A turntable rides on the outer ring of a crossed-roller bearing. Something has to hold that ring in its seat from below, so that a gust on the telescope can't lift the turntable off it.

Requirements, with heights measured down from the turntable's underside:
- The bearing's outer ring is 96 mm in diameter and stands 0.2 mm out of its seat. Only its face outside 90.5 mm diameter may be touched.
- The turntable has eight M4 threads, evenly spaced on a 104 mm circle.
- The fixed base lies 5 mm below, and nothing may rub on it. Its raised centre is 83.5 mm in diameter.
- Tipping moment: 32 N·m.
- Outdoor air with some dew.
- Quantity: 50 a year.

The job needs a flat ring, so it is cut by laser from aluminium sheet, then drilled and countersunk in a jig and anodised. No face needs turning.

The bore is 90.5 mm, which lets the ring overlap the bearing by 2.75 mm all round and leaves 3.5 mm to the base's raised centre. Because the bearing stands 0.2 mm proud, the screws press on it and not on the turntable.

Thickness is set by the 5 mm of room. At 4 mm, lying on the proud bearing, the ring clears the base by 0.8 mm. Screw heads can't stand out into that gap, so the holes are countersunk to 9.2 mm and the heads lie just below the surface.

The 32 N·m puts at most 4 × 32 / (8 × 0.104) = 154 N on one M4 screw. The outside diameter of 118 mm leaves 2.4 mm of metal beyond the countersinks.

The model, in CadQuery:

```python
"""Clamp ring. z = 0 is its face on the bearing, 0.2 mm below the turntable's underside, and z points down to the base."""

import cadquery as cq

CLEARANCE = {3: 3.4, 4: 4.5, 5: 5.5, 6: 6.6}
COUNTERSINK = {3: 6.9, 4: 9.2}
RING_OUTER_SHOULDER = 90.5
CLAMP_OD = 118
CLAMP_T = 4
CLAMP_PCD = 104
CLAMP_SCREWS = 8

result = (
    cq.Workplane("XY")
    .circle(CLAMP_OD / 2)
    .circle(RING_OUTER_SHOULDER / 2)
    .extrude(CLAMP_T)
    .faces(">Z")
    .workplane()
    .polarArray(CLAMP_PCD / 2, 180 / CLAMP_SCREWS, 360, CLAMP_SCREWS)
    .cskHole(CLEARANCE[4], COUNTERSINK[4], 90)
)
```
